- Two of these centre a motor's mounting plate on a slide housing and pull it tight. They should pass as little of the motor's heat as possible.
- Datum: the housing's end face; plus is toward the motor.
- Housing: 5 mm reamed bore through an 8.5 mm wall. An M3 screw with a 90° cone point, blunted to a 0.7 mm flat, crosses it, its axis at −3.8, and must draw the joint together with 500 N.
- Spacer ring: 0 to +12, bore 5.1.
- Plate: from +12, with a 5 mm hole for a permanent fit. On the motor side a 7.5 mm counterbore starts at +17 and ends at +22, under the motor.
- The plate must come off the housing for service.
- 900 needed a year, for indoor use.

Centring needs two fits on one axis, so the pin is turned in one chucking. Its tail is 4.97 mm and slides in the housing. Its seat is 5.02 mm and presses into the plate, where a 7 mm head takes the pull.

A V-groove with 45° flanks matches the cone point. Its floor lies from −3.9 to −3.1. The edge of the screw's flat reaches −3.8 − 0.35 = −4.15, so the screw bears on the flank nearer the tail, 0.25 mm above the floor, and draws the pin inward. A sharp point would land on the floor and draw nothing.

Between the fits the pin is necked to 3 mm over 8 mm. That passes 16 × 7.1e-6 / 0.008 = 0.014 W/K, about a third of what a 5 mm shank would. The pull stresses the neck to 500 / 7.1 = 71 MPa, which stainless 303 carries easily, and stainless conducts far less heat than plain steel. The full diameter runs on for 1 mm into each end of the spacer, which keeps the ring centred.

The part in build123d (millimetres):

```python
"""Spacer dowel. Centres the motor plate on the body and draws it onto the spacer."""

from build123d import *

EDGE = 0.3  # broken edges and lead-ins
PRESS = 0.02
SPACER_L = 12
DOWEL_D, DOWEL_PLAY, DOWEL_TAIL, DOWEL_NECK, DOWEL_LAND, DOWEL_HEAD_D, DOWEL_HEAD = 5, 0.03, 7.5, 3, 1, 7, 2
GROOVE_AT, GROOVE_W = 3.9, 0.8  # floor of the groove: its far end from the body's face, and its width
PLATE_T = 10
SPACER_SINK = 5


def turned(*profile):
    """Half section for a revolve about z, from (radius, z) corners."""
    with BuildSketch(Plane.XZ) as half:
        Polygon(*profile, align=None)
    return half.sketch


def dowel_profile():
    """Radius and z from the tail to the head; z = 0 is the body's face. The tail slides into the body, the seat is pressed into the plate."""
    tail, seat, neck, head = (DOWEL_D - DOWEL_PLAY) / 2, (DOWEL_D + PRESS) / 2, DOWEL_NECK / 2, DOWEL_HEAD_D / 2
    under = SPACER_L + PLATE_T - SPACER_SINK
    groove, slope = GROOVE_W - GROOVE_AT, tail - neck
    return [(tail - 2 * EDGE, -DOWEL_TAIL), (tail, 2 * EDGE - DOWEL_TAIL), (tail, -GROOVE_AT - slope), (neck, -GROOVE_AT), (neck, groove),
            (tail, groove + slope), (tail, DOWEL_LAND), (neck, DOWEL_LAND + slope), (neck, SPACER_L - DOWEL_LAND - (seat - neck)),
            (seat, SPACER_L - DOWEL_LAND), (seat, under), (head, under), (head, under + DOWEL_HEAD)]


profile = dowel_profile()
with BuildPart() as pin:
    revolve(turned((0, profile[0][1]), *profile, (0, profile[-1][1])), Axis.Z)

result = pin.part
```
